Each of the twelve rollers in a mecanum wheel needs a grippy tread, and together the treads must form a circle of 50 mm radius seen along the wheel's axis. The roller axis crosses the wheel's middle plane at a radius of 42.5 mm and lies at 45 degrees to the wheel axis. The tread sits on a nylon core, 8 mm across and 36 mm long, with two grooves 2 mm wide and 7 mm across at 9 mm either side of its middle. Hub faces stand 36.6 mm apart at the core's ends, and the rubber must not rub on them. The load is up to 25 N from the floor, 85 N for a moment, and 7 N along the roller; floors are dry and indoors. The robots need 480 a year.

The circle sets the barrel. In the middle the diameter is 2 x (50 - 42.5) = 15 mm. At the ends, 17.5 mm along the axis, the roller is 12.4 mm to the side, so its axis lies 44.3 mm from the wheel's. An end diameter of 11.7 mm brings the tread back to about 50 mm. One arc joins the three points.

I make it 35 mm long, so the core stands out 0.5 mm at each end and takes the rubbing on the hub.

Natural rubber grips well on a dry floor. It is pressed and cured straight onto the core, between two plates that meet in a plane through the roller's axis. The rubber fills both grooves, which hold it against the 7 N along the axis without relying on the bond. For 480 a year this simple tool is enough.

The model, in CadQuery:

```python
"""Roller tyre."""

import cadquery as cq

WHEEL_R = 50
ROLLER_PITCH_R = 42.5
TYRE_L = 35
TYRE_END_D = 11.7
TYRE_D = 2 * (WHEEL_R - ROLLER_PITCH_R)
ROLLER_CORE_D = 8
ROLLER_CORE_L = 36
ROLLER_KEY_Z, ROLLER_KEY_W, ROLLER_KEY_D = 9, 2, 7  # grooves that key the tyre
BOTH = (-1, 1)


def make_roller_core():
    core = cq.Workplane("XY").cylinder(ROLLER_CORE_L, ROLLER_CORE_D / 2)
    for s in BOTH:
        z0 = s * ROLLER_KEY_Z - ROLLER_KEY_W / 2
        groove = (
            cq.Workplane("XY", origin=(0, 0, z0))
            .circle(ROLLER_CORE_D)
            .circle(ROLLER_KEY_D / 2)
            .extrude(ROLLER_KEY_W)
        )
        core = core.cut(groove)
    return core


def tyre_barrel():
    """The barrel whose outline, seen along the wheel's axis, is the wheel's circle."""
    low, high = (TYRE_END_D / 2, -TYRE_L / 2), (TYRE_END_D / 2, TYRE_L / 2)
    return (
        cq.Workplane("XZ")
        .moveTo(*high)
        .lineTo(0, TYRE_L / 2)
        .lineTo(0, -TYRE_L / 2)
        .lineTo(*low)
        .threePointArc((TYRE_D / 2, 0), high)
        .close()
        .revolve(360, (0, 0), (0, 1))
    )


result = tyre_barrel().cut(make_roller_core())
```
